Right half of a toy cat's body shell, 100,000 a year. Datum: x forward, y up from the floor, z right from the middle plane (mm).
- Left half: 4.2 bosses for 2 mm screws stand 1.6 past the plane at (21, 74.6), (−1.3, 70), (−12.6, 47), (60, 50).
- Leg hubs, 11 across, turn at (3, 52) and (44, 58). Legs sweep from z = 20.6.
- Crank about (3, 52), pin radius 9.5, eye 6.8, z 11.3 to 13.9: stop it at 98° and −64° against 0.22 N m.
- Gearbox peg, 2.6, at (−3.3, 42.8), to z = 13.6.
- Motor, 20.1 wide and 15.1 high, lies on the middle plane and rises 6° forward: stop its rear face, centred at (52.6, 47.9). A bearing, 6.1 across, and terminals out to z = 6.8 stand up to 3 behind it.
- Tail pin, 3, at (−9.5, 62), to z = 7.2. The tail's root, 9 wide, swings up 61° in a slot through the rump, and rests on the slot's end from (−9, 59) to (−19, 56).
- Neck post, 12.2 with side flats 10.4 apart, leans 8° forward through (52.3, 123); grip it 41.2 to 45.6 below, between flanges 16 across, the lower one 2 thick.
- Boards, 1 thick: undersides y = 70 and 36.1, edges z = 11.5 and 8.8.
- Belly: switch, 8.5 × 3.7, x = 9.5; USB, 3 × 7.6, x = 20.5; lamp, 1.6, x = 16.4.
- Collar: lies 0.1 off the skin over the withers, and covers the gate there.

The shell has to locate many parts at once and close over them blind. Injection-moulded ABS does that in one piece, with 2 mm walls and 1° of draft, all pulled along z.

- The flank is flat at z = 20.2, which leaves the legs 0.4 mm. The hubs turn in 11.2 mm bores.
- Screws enter from this side through 4 mm wells, and their heads bear 3.2 mm from the seam. Recesses of 4.4 mm take the other half's bosses, and a lip 1.2 mm high lines up the rims.
- Two ribs, 7 × 1.6 mm, stop the crank. They take 0.22 / 0.0095 = 23 N.
- The neck's seat follows the post's flats, so the post can't turn.
- Forks with mouths flared by 0.7 mm catch the board edges as the half comes on. The bores for peg and tail pin have lead-ins for the same reason.

The model, in build123d:

```python
"""Torso right."""

import functools
from bisect import bisect
from itertools import accumulate
from math import copysign, cos, dist, exp, hypot, pi, radians, sin, sqrt, tan
from build123d import *

HEAD_CENTRE, HEAD_NOD = (52.3, 123), 8
HIP, SHOULDER, TAIL_PIVOT = (3, 52), (44, 58), (-9.5, 62)


def rib(x0, y0, x1, y1, near, full, far=None):
    return (x0, y0, x1, y1, near, near if far is None else far, full, full)


TORSO = (rib(-17.5, 52, -17.5, 52, 0, 2.3), rib(-12, 38.5, -12.5, 68, 16, 2.3), rib(1, 31.5, -1, 76, 22.5, 2.5), rib(15, 30.5, 11, 76, 21.5, 2.6),
         rib(30, 32.5, 20, 79, 20.5, 2.6), rib(47, 35, 28, 83.5, 21.5, 2.6), rib(61, 40.5, 33, 84, 22.5, 2.5), rib(67.5, 54, 37, 83.5, 19.5, 2.3),
         rib(60, 70, 42, 83, 12.5, 2.1), rib(52, 81, 52, 81, 0, 2))
LEG_SEAM, LEG_SEAM_AT, LEG_SPLAY = 27, 54, 0.14  # a leg's seam stands 27 out at a height of 54, and leans out toward the paw


@functools.cache
def flow(rows):
    """A closed spline through the ribs, out and back, so that both tips come round. Gives the rib at t (0 to 1)."""
    loop = [*rows, *((r[2], r[3], r[0], r[1], -r[4], -r[5], r[6], r[7]) for r in rows[-2:0:-1])]
    steps = [sqrt(dist(a[:6], b[:6])) for a, b in zip(rows, rows[1:])]
    marks, steps, count = [0, *accumulate(steps)], steps + steps[::-1], len(loop)
    slopes = [[0] * 8] * count
    for _ in range(25):
        for i in range(count):
            g, h, k = steps[i - 1], steps[i], (i + 1) % count
            slopes[i] = [(3 * (h * (p - a) / g + g * (b - p) / h) - h * m - g * n) / (2 * (g + h)) for a, p, b, m, n in zip(loop[i - 1], loop[i], loop[k], slopes[i - 1], slopes[k])]

    def rib_at(t):
        i = min(bisect(marks, t * marks[-1]), len(rows) - 1) - 1
        h = steps[i]
        u = (t * marks[-1] - marks[i]) / h
        return [(1 + 2 * u) * (1 - u) ** 2 * a + u * (1 - u) ** 2 * h * m + u * u * (3 - 2 * u) * b + u * u * (u - 1) * h * n for a, b, m, n in zip(loop[i], loop[i + 1], slopes[i], slopes[i + 1])]
    return rib_at


def leg_seam(y):
    return LEG_SEAM + LEG_SPLAY * (LEG_SEAM_AT - y)


def skin_point(rows, side, sink, t, turn, depth=0, swells=(), splayed=False):
    """The point of rib t at the angle turn (0 to pi, from seam to seam), depth under the skin."""
    def point(t, turn):
        x0, y0, x1, y1, *rest = flow(rows)(t)
        crown, full = rest[side < 0], rest[2 + (side < 0)]
        reach = (abs(cos(turn)) ** full + abs(sin(turn)) ** full) ** (-1 / full)
        u, high = (1 + reach * cos(turn)) / 2, crown * reach * sin(turn)
        x, y = x0 + (x1 - x0) * u, y0 + (y1 - y0) * u
        high *= 1 + sum(h * exp(-((x - s * a) / wide) ** 2 - ((y - b) / tall) ** 2) for a, b, wide, tall, h in swells for s in (1, -1)) / hypot(high, 8)
        return Vector(x, y, side * (high - sink) + (leg_seam(y) if splayed else 0))
    if not depth:
        return point(t, turn)
    normal = (point(t + 1e-4, turn) - point(t - 1e-4, turn)).cross(point(t, turn + 1e-3) - point(t, turn - 1e-3)).normalized()
    (x0, y0, x1, y1, *_), before, after = (flow(rows)(v) for v in (0.5, 0.49, 0.51))
    hand = (x1 - x0) * (after[1] + after[3] - before[1] - before[3]) - (y1 - y0) * (after[0] + after[2] - before[0] - before[2])
    return point(t, turn) - normal * depth * side * copysign(1, hand)


@functools.cache
def skin(rows, side, sink, depth=0, swells=(), splayed=False, ribs=28, across=14):
    """The half of a form on that side (+1 or -1), depth under its skin. Its widest line is sunk behind the seam, which gives the rim its draft."""
    first = 1e-5 * 0.35 * sink / max(flow(rows)(1e-5)[4:6])
    last = 1 - 1e-5 * 0.35 * sink / max(flow(rows)(1 - 1e-5)[4:6])
    sections = []
    for k in range(ribs):
        t = first + (last - first) * k / (ribs - 1)
        at = functools.partial(skin_point, rows, side, sink, t, depth=depth, swells=swells, splayed=splayed)
        points = [at(pi * j / across) for j in range(across + 1)]
        if k in (0, ribs - 1):
            end = Plane(points[0], z_dir=(points[-1] - points[0]).cross(Vector(0, 0, 1)))
            points = [p.project_to_plane(end) for p in points]
        rise = [Vector(0, 0, (points[1] - points[0]).Z), Vector(0, 0, (points[-1] - points[-2]).Z)]
        arch = Edge.make_spline(points, rise, parameters=list(range(across + 1)), scale=False)
        sections.append(Wire([arch, Edge.make_line(points[-1], points[0])]))
    return Solid.make_loft(sections)


def rim(rows, depth, count=36):
    """The outline of a form on its seam, depth inside the skin."""
    marks = [(k + 0.5) / count for k in range(count)]
    points = [skin_point(rows, 1, 0, t, 0, depth) for t in marks] + [skin_point(rows, 1, 0, t, pi, depth) for t in marks[::-1]]
    return Face(Wire([Edge.make_spline([(p.X, p.Y, 0) for p in points], periodic=True)]))


WALL = 2
SINK = 1
DRAFT, WELL_DRAFT, SHUT_OFF = 1, 0.7, 3  # the last on the sides of notches and slits, where the mould shuts steel on steel
LIP_OUT, LIP_IN, LIP_HIGH, REBATE_OUT, REBATE_IN = 1.05, 1.92, 1.2, 0.98, 2.4  # the lip of head and torso, from the skin inward
PLAY = 0.1
LEAD_IN = 0.4
PILOT = 1.6
CLEAR = 2.2
BOSS = 4.2
WELL = 4
WELL_BOSS = 6.4
SPIGOT, SEAT = 1.6, 3.2  # a boss enters its mate so far; the screw's head bears so far from the seam
DC_MOTOR_BODY = 25
DC_MOTOR_BOSS = 6.1
SLIDE_SWITCH_L = 8.5
SLIDE_SWITCH_W = 3.7
FLANK = 20.2  # the flats that the legs swing on
TORSO_SCREWS = ((21, 74.6), (-1.3, 70), (-12.6, 47), (60, 50))  # the last lies at the foreleg's front edge
TORSO_WEBS = (115, 105, 200, -15)  # the way that a web ties each boss to the wall
PILOT_DEPTH = 8
GATE_LAND, GATE_LAND_LONG = (32, 83.6), 12  # a flat on the withers, 0.6 under the collar, leaves room for the gate's vestige
CELL_AT, CELL_SIZE, CELL_SWELL = (41.5, 60.9), (27, 8, 20), 1.1  # 802025 pouch cell: the middle of its underside; long, thick, wide; the free room over it
TRAY = 0.8
SHELF_END, SHELF_DROP = 8, 0.4  # the shelves' draft takes their ends so far below the tray
MAIN_BOARD_AT = (40.5, CELL_AT[1] + CELL_SIZE[1] + CELL_SWELL)
POWER_BOARD_AT = (14.5, 37.1)
MAIN_FORKS, POWER_FORKS = (((-9.5, 6.5), 11.5, 15.7), ((-7, 11.5), 10.1, 11.5)), (((-7.5, 3.4), 6.8, 10.8), ((-7.5, 3.4), 6.8, 8.8))
MAIN_FORK, POWER_FORK, FORK_FLARE = (1.1, 4.2), (1.6, 4.4), 0.7  # thick, high; the power board's take the push of a USB plug
SWITCH_X, USB_X, USB_SIZE = -5, 6, (3, 7.6, 4.6)  # on the power board; USB micro-B receptacle
CHARGE_LAMP_X, CHARGE_LAMP_HOLE = 1.9, 1.6  # the lamp that shows on and charging shines through the belly's seam
BOARD, RIB = 1, 1.1  # the thickness of a circuit board and of a rib
TAIL_ROOT_R = 8
TAIL_ROOT_HALF = 4.5
TAIL_PIN = 3
TAIL_REST = ((-9, 59), (-19, 56))  # the underside of the root, which lies on the end of its slot
NECK_D = 12.2
NECK_FLANGE = 16
NECK_FLATS = 10.4
NECK_FOOT = -45.6
NECK_SEAT = -41.2
FLANGE_T = 2
HUB_D = 11
WORM = (19.5, 44.4)
MOTOR_LEAN = 6
MOTOR_FACE = 8.3
CASE_HALF = 10
CASE_PEG = (-3.3, 42.8)
PEG = 2.6
PEG_HIGH = 3.6
CRANK_R = 9.5
CRANK_ANGLE = 54
ARM_Z = (11.3, 13.9)
LINK_EYE = 6.8
HIP_STOPS, STOP_RIB = (-44, 118), (7, 1.6)  # turns clockwise from CRANK_ANGLE, where the crank is when the cat stands; there it meets a rib


class Taper(BasePartObject):
    """A boss or hole along Z with draft: d across at z0, growing toward z1."""

    def __init__(self, d, z0, z1, draft=DRAFT, mode=Mode.ADD):
        along = Plane((0, 0, z0), x_dir=(1, 0, 0), z_dir=(0, 0, z1 - z0))
        grown = d / 2 + abs(z1 - z0) * tan(radians(draft))
        super().__init__(Solid.make_cone(d / 2, grown, abs(z1 - z0), along) if draft else Solid.make_cylinder(d / 2, abs(z1 - z0), along), mode=mode)


class Spigot(BasePartObject):
    """A boss or peg like Taper, with a lead-in at its tip z0."""

    def __init__(self, d, z0, z1, draft=DRAFT):
        way, neck, root = copysign(1, z1 - z0), *(d / 2 + high * tan(radians(draft)) for high in (LEAD_IN, abs(z1 - z0)))
        section = Wire.make_polygon([(0, 0, z0), (neck - LEAD_IN, 0, z0), (neck, 0, z0 + way * LEAD_IN), (root, 0, z1), (0, 0, z1)])
        super().__init__(Solid.revolve(Face(section), 360, Axis.Z))


class Blade(BasePartObject):
    """A rib or pocket along Z with draft: long by thick at z0, growing toward z1."""

    def __init__(self, long, thick, z0, z1, draft=DRAFT, mode=Mode.ADD):
        way, grow = copysign(1, z1 - z0), abs(z1 - z0) * tan(radians(draft))
        corner = Plane((-long / 2, way * thick / 2, z0), x_dir=(1, 0, 0), z_dir=(0, -way, 0))
        super().__init__(Solid.make_wedge(long, abs(z1 - z0), thick, -grow, -grow, long + grow, thick + grow, corner), mode=mode)


def spot(at, angle=0, z=0):
    return Location((*at, z), (0, 0, angle))


def rod(d, z0, z1, mode=Mode.ADD):
    return Taper(d, z0, z1, draft=0, mode=mode)


def pilot(d, mouth, bottom):
    """The cored hole that a screw forms its thread in."""
    return Taper(d, mouth, bottom, -WELL_DRAFT, Mode.SUBTRACT)


def lead_in(d, mouth, inward):
    """The countersink of a bore."""
    return Taper(d, mouth + inward * LEAD_IN, mouth, 45, Mode.SUBTRACT)


def past(plane, side):
    """All the room on one side of a plane, to trim a form with."""
    return plane.location * Pos(-200, -200, min(side, 0) * 100) * Solid.make_box(400, 400, 100)


def lip_band(rows, outer, inner, gaps, more):
    """The band along a seam that a lip or its rebate takes, with gaps (place, long, wide) where something crosses the seam."""
    with BuildSketch() as band:
        add(rim(rows, outer))
        add(rim(rows, inner), mode=Mode.SUBTRACT)
        for place, long, wide in gaps:
            with Locations(place):
                Rectangle(long + more, wide + more, mode=Mode.SUBTRACT)
    return band.sketch


NECK = spot(HEAD_CENTRE, -HEAD_NOD)  # in side view; its Y is the neck's axis
MOTOR = spot(WORM, MOTOR_LEAN)  # its X runs along the posture motor from the mesh
TORSO_GAPS = ((NECK * Pos(0, NECK_SEAT), 19, 14), (spot(TAIL_PIVOT) * Pos(-3, 1.5), 15, 20), (spot(POWER_BOARD_AT) * Pos(-1, -5), 19, 10), (spot(GATE_LAND), GATE_LAND_LONG, 10))


@functools.cache
def torso_form(side, depth=0):
    land = Plane((*GATE_LAND, 0), x_dir=(1, 0, 0), z_dir=(0, 1, side * tan(radians(DRAFT))))
    return skin(TORSO, side, SINK, depth, ribs=32).cut(past(Plane.XY.offset(side * (FLANK - depth)), side)).cut(past(land.offset(-depth), 1))


def along_neck(d, y0, y1):
    """A cylinder about the Y axis."""
    return Solid.make_cylinder(d / 2, y1 - y0, Plane((0, y0, 0), x_dir=(0, 0, 1), z_dir=(0, 1, 0)).rotated((0, 90, 0)))


def neck_ring(d, y0, y1):
    """A ring's blank about the Y axis, whose ends fall away by 2 degrees for draft."""
    fall = (d - NECK_D) / 2 * tan(radians(2))
    with BuildPart() as ring:
        with BuildSketch():
            Polygon((0, y0), (NECK_D / 2, y0), (d / 2, y0 + fall), (d / 2, y1 - fall), (NECK_D / 2, y1), (0, y1), align=None)
        revolve(axis=Axis.Y)
    return ring.part


@functools.cache
def torso_notches(side):
    """What crosses the torso's seam: neck, tail, switch, charging socket and the light of its lamp."""
    with BuildPart() as neck:
        add(along_neck(NECK_D + PLAY, NECK_FOOT - 1, NECK_SEAT + 1))
        Box(20, 120, NECK_FLATS + PLAY, mode=Mode.INTERSECT)
        add(neck_ring(NECK_FLANGE + 0.4, NECK_FOOT - FLANGE_T - 0.4, NECK_FOOT))
    (x0, y0), (x1, y1) = TAIL_REST
    top = TAIL_PIVOT[1] + TAIL_ROOT_R + 0.5
    with BuildPart() as notches:
        add(NECK * neck.part)
        with BuildSketch():
            Polygon((x0, y0), (TAIL_PIVOT[0] + 3.5, top), (x1, top), (x1, y1), align=None)
        extrude(amount=TAIL_ROOT_HALF + 0.25, dir=(0, 0, side), taper=SHUT_OFF)
        with Locations(spot(POWER_BOARD_AT) * Pos(SWITCH_X, -5)):
            Blade(SLIDE_SWITCH_L + 0.4, 6, side * (SLIDE_SWITCH_W / 2 + 0.2), -side, SHUT_OFF)
        with Locations(spot(POWER_BOARD_AT) * Pos(USB_X, -5)):
            Blade(USB_SIZE[0] + 0.4, 6, side * (USB_SIZE[1] / 2 + 0.2), -side, SHUT_OFF)
        with Locations(spot(POWER_BOARD_AT) * Pos(CHARGE_LAMP_X, -5)):
            Blade(CHARGE_LAMP_HOLE, 6, side * CHARGE_LAMP_HOLE / 2, -side, SHUT_OFF)
    return notches.part


def cell_brackets(z1):
    """The two angles that the cell's tray lies in. They grow from the left flank."""
    long, top = CELL_SIZE[0], -TRAY - SHELF_DROP
    with BuildPart() as brackets:
        for way, shelf, high in ((-1, 10, 7), (1, 4.4, 4)):
            end = way * (long / 2 + 0.5 + RIB)
            with Locations(spot(CELL_AT) * Pos(end - way * shelf / 2, top - RIB / 2)):
                Blade(shelf, RIB, SHELF_END, -FLANK)
            with Locations(spot(CELL_AT) * Pos(end - way * RIB / 2, top - RIB + high / 2)):
                Blade(RIB, high, SHELF_END, -FLANK)
        split(bisect_by=Plane.XY.offset(z1), keep=Keep.TOP)
    return brackets.part


side = 1

beyond, flank = -side * 2, side * (FLANK + 1)
with BuildPart() as ribs:
    with Locations(*TORSO_SCREWS):
        Taper(WELL_BOSS, beyond, flank, WELL_DRAFT) if side > 0 else Taper(BOSS, SPIGOT, flank)
    with Locations(*[spot(at, toward) * Pos(4, 0) for at, toward in zip(TORSO_SCREWS, TORSO_WEBS)]):
        Blade(6, 4 if side > 0 else RIB, beyond, flank)
    with Locations(NECK * Pos(0, NECK_FOOT + 2.2)):
        Blade(NECK_FLANGE + 3, 5, beyond, flank)
    with Locations(TAIL_PIVOT):
        Taper(TAIL_PIN + 2.4, side * (TAIL_ROOT_HALF + 0.25), flank)
    with Locations(CASE_PEG):
        Taper(PEG + 2.2, side * (CASE_HALF + BOARD + 0.3), flank)
    with Locations(MOTOR * Pos(MOTOR_FACE + DC_MOTOR_BODY + 0.8, -5)):  # the stop behind the motor
        Blade(RIB, 21, beyond, flank)
    for (x, y), fork, forks in (((MAIN_BOARD_AT[0], MAIN_BOARD_AT[1] + BOARD / 2), MAIN_FORK, MAIN_FORKS), ((POWER_BOARD_AT[0], POWER_BOARD_AT[1] - BOARD / 2), POWER_FORK, POWER_FORKS)):
        places, mouth, edge = forks[side > 0]
        with Locations(*[(x + place, y) for place in places]):  # forks that take a board's edge
            Blade(*fork, side * mouth, flank)
            Blade(3, BOARD + PLAY, side * (edge + PLAY), side * mouth, draft=0.5, mode=Mode.SUBTRACT)
            Blade(3, BOARD + PLAY, side * (mouth + FORK_FLARE), side * mouth, draft=45, mode=Mode.SUBTRACT)
    if side < 0:
        add(cell_brackets(-FLANK - 1))
    else:
        with Locations(*[spot(HIP, CRANK_ANGLE - end) * Pos(CRANK_R, -copysign(LINK_EYE + STOP_RIB[0] + 0.1, end) / 2) * Rot(0, 0, 90) for end in HIP_STOPS]):
            Blade(*STOP_RIB, ARM_Z[0], flank)
with BuildPart() as room:
    add(torso_form(side, WALL))
    add(ribs.part, mode=Mode.SUBTRACT)
with BuildPart() as half:
    add(torso_form(side))
    add(NECK * neck_ring(NECK_FLANGE, NECK_FOOT + 0.6, NECK_SEAT))
    add(past(Plane.XY, -side), mode=Mode.SUBTRACT)
    add(room.part, mode=Mode.SUBTRACT)
    if side > 0:
        extrude(lip_band(TORSO, LIP_OUT, LIP_IN, TORSO_GAPS, 0.4), LIP_HIGH, dir=(0, 0, -1))
        with Locations(*TORSO_SCREWS):
            Taper(WELL, SEAT, flank, WELL_DRAFT, Mode.SUBTRACT)
            rod(CLEAR, 0, SEAT + 1, Mode.SUBTRACT)
            rod(BOSS + 2 * PLAY, 0, SPIGOT, Mode.SUBTRACT)
            lead_in(BOSS + 2 * PLAY, 0, 1)
    else:
        extrude(lip_band(TORSO, REBATE_OUT, REBATE_IN, TORSO_GAPS, 0), LIP_HIGH + PLAY, dir=(0, 0, -1), mode=Mode.SUBTRACT)
        add(cell_brackets(0))
        with Locations(*TORSO_SCREWS):
            Spigot(BOSS, SPIGOT, 0, 0)
            pilot(PILOT, SPIGOT, -PILOT_DEPTH)
    add(torso_notches(side), mode=Mode.SUBTRACT)
    with Locations(MOTOR * Pos(MOTOR_FACE + DC_MOTOR_BODY + 0.8, 0)):  # room for the motor's rear bearing and terminals
        Cylinder(DC_MOTOR_BOSS / 2 + 0.05, 4, rotation=(0, 90, 0), mode=Mode.SUBTRACT)
        Blade(4, 3.2, side * 8.2, beyond, mode=Mode.SUBTRACT)
    with Locations(HIP, SHOULDER):
        rod(HUB_D + 2 * PLAY, side * (FLANK - WALL - 1), flank, Mode.SUBTRACT)
        lead_in(HUB_D + 2 * PLAY, side * (FLANK - WALL), side)
    with Locations(TAIL_PIVOT):
        Taper(TAIL_PIN + 2 * PLAY, side * 11, side * TAIL_ROOT_HALF, mode=Mode.SUBTRACT)
        lead_in(TAIL_PIN + 3 * PLAY, side * (TAIL_ROOT_HALF + 0.25), side)
    with Locations(CASE_PEG):
        rod(PEG + PLAY, side * CASE_HALF, side * (CASE_HALF + PEG_HIGH + PLAY), Mode.SUBTRACT)
        lead_in(PEG + PLAY, side * (CASE_HALF + BOARD + 0.3), side)

result = half.part
```
